Motor and compressor are joined by a flexible disc coupling. Its middle piece must lift out sideways, so that the 100 mm long compressor hub can be drawn off and the shaft seal changed with the motor in place.

The hub faces are 178 mm apart. Against each lies a disc pack, 12 mm thick and 166 mm across, with six 12 mm bolt holes equally spaced on a 132 mm circle. Alternate bolts belong to the hub and to your part. The hub's bolts end on your side in nuts 13.3 mm high and 18 mm across flats, which are tightened with a socket. Your own bolts have their heads on your side.

Torque is 900 N m, with peaks of 1,800 N m, at 3,570 rpm. The guard leaves 232 mm across. One per machine, 60 a year.

Two 12 mm disc packs in a 178 mm gap leave 154 mm for this piece. With it and the packs out, the whole gap is free for the 100 mm hub.

It is turned from thick C45 tube in one piece, a flange at each end, so no weld has to carry torque or can upset the balance. At 3,570 rpm it is balanced after drilling.

The tube between the flanges is 90 mm outside and 74 mm inside. The 1,800 N m peak twists it at 23 MPa (16 T D / (π (D⁴ - d⁴))). Fillets of 4 mm ease the step to the flanges and stay clear of the bolt heads.

Each flange is 170 mm across and 16 mm thick. Three reamed 12.1 mm holes fit its own bolts closely. Between them, three 28 mm holes let the hub's nuts sit inside the flange, with room for a socket.

The model, in build123d:

```python
"""Coupling spacer."""

import math
from collections import namedtuple
from build123d import *

Y = Vector(0, 1, 0)
Z = Vector(0, 0, 1)
ORIGIN = Vector(0, 0, 0)
CUT = Mode.SUBTRACT
Size = namedtuple("Size", "d wall reach band grip pitch", defaults=(0, 0, 0, 0))
DN8, DN15, DN20 = Size(13.7, 3, 21, 21, 10, 1.411), Size(21.3, 3.7, 28, 30, 13, 1.814), Size(26.9, 4, 33, 37, 14, 1.814)
NPT_CORES = {DN8.d: 11.9, DN15.d: 18.9, DN20.d: 24.5}  # the least that the taps enter; ports are tapped parallel and take sealant
DRIVE_X, DRIVE_Z = 35, 2065
MOTOR = Vector(DRIVE_X, 848, DRIVE_Z)
CENTRES = 184
MALE_X = CENTRES / 2
SHAFT_END_Y = -478
COMPRESSOR = Vector(DRIVE_X - MALE_X, 2070, DRIVE_Z)
MOTOR_SHAFT_END = 566
COUPLING_D = 170
COUPLING_FLANGE_T = 16
COUPLING_BOLT_R = 66
DISC_PACK_T = 12
COUPLING_Y = (MOTOR.Y + MOTOR_SHAFT_END, COMPRESSOR.Y + SHAFT_END_Y)
SPACER_L, SPACER_D, SPACER_FILLET = COUPLING_Y[1] - COUPLING_Y[0] - 2 * DISC_PACK_T, 90, 4


def polar(r, angle):
    return r * math.cos(math.radians(angle)), r * math.sin(math.radians(angle))


def ring(r, count, start=None):
    """A bolt circle; it straddles the centre lines unless a start angle is given."""
    return [polar(r, (180 / count if start is None else start) + 360 * k / count) for k in range(count)]


def on_y(points, y, z=0, x=0):
    return [Vector(x + u, y, z + v) for u, v in points]


def holes(d, points, way, depth, mode=CUT):
    add([Solid.make_cylinder(d / 2, depth, Plane(p, z_dir=way)) for p in points], mode=mode)


class Drilling(namedtuple("Drilling", "d places way depth pitch reamed", defaults=(0, False))):
    """Like holes; with a pitch they are tapped to their depth, and drilled deeper at the core size."""

    @property
    def core(self):
        return NPT_CORES.get(self.d) or round(self.d - self.pitch, 1)

    @property
    def core_depth(self):
        return self.depth + math.ceil(2 * self.pitch)


def drill(*table):
    for row in table:
        holes(row.d, row.places, row.way, row.depth)
        if row.pitch:
            holes(row.core, row.places, row.way, row.core_depth)


def outline(points):
    """A polygon; a corner with a third number is rounded to that radius."""
    turn = sum(a[0] * b[1] - b[0] * a[1] for a, b in zip(points, [*points[1:], points[0]]))
    with BuildSketch() as shape:
        Polygon(*[p[:2] for p in points][:: 1 if turn > 0 else -1], align=None)
        for u, v, r in (p for p in points if len(p) == 3):
            fillet(shape.vertices().sort_by_distance((u, v, 0))[0], r)
    return shape.sketch


def turned(profile, way=Z, centre=ORIGIN, mode=Mode.ADD):
    """Revolves a profile of radius and height about way."""
    frame = Plane(centre, z_dir=way)
    section = Plane(centre, x_dir=frame.x_dir, z_dir=-frame.y_dir) * (outline(profile) if isinstance(profile, list) else profile)
    revolve(section.faces(), Axis(centre, way), mode=mode)


def coupling_bolts(y, start):
    return on_y(ring(COUPLING_BOLT_R, 3, start), y)


def coupling_flange_holes(y, way, start):
    """Three bolts hold the disc pack; the other three bolts' nuts pass through, with room for a socket."""
    return [Drilling(12.1, coupling_bolts(y, start), way, COUPLING_FLANGE_T, reamed=True), Drilling(28, coupling_bolts(y, start + 60), way, COUPLING_FLANGE_T)]


def coupling_spacer_holes():
    return coupling_flange_holes(0, Y, 30) + coupling_flange_holes(SPACER_L, -Y, 30)


with BuildPart() as spacer:
    t, r = COUPLING_FLANGE_T, COUPLING_D / 2
    half = [(37, 0), (r - 1, 0), (r, 1), (r, t), (SPACER_D / 2, t, SPACER_FILLET)]
    turned([*half, *((u, SPACER_L - y, *radius) for u, y, *radius in half[::-1])], Y)
    drill(*coupling_spacer_holes())

result = spacer.part
```
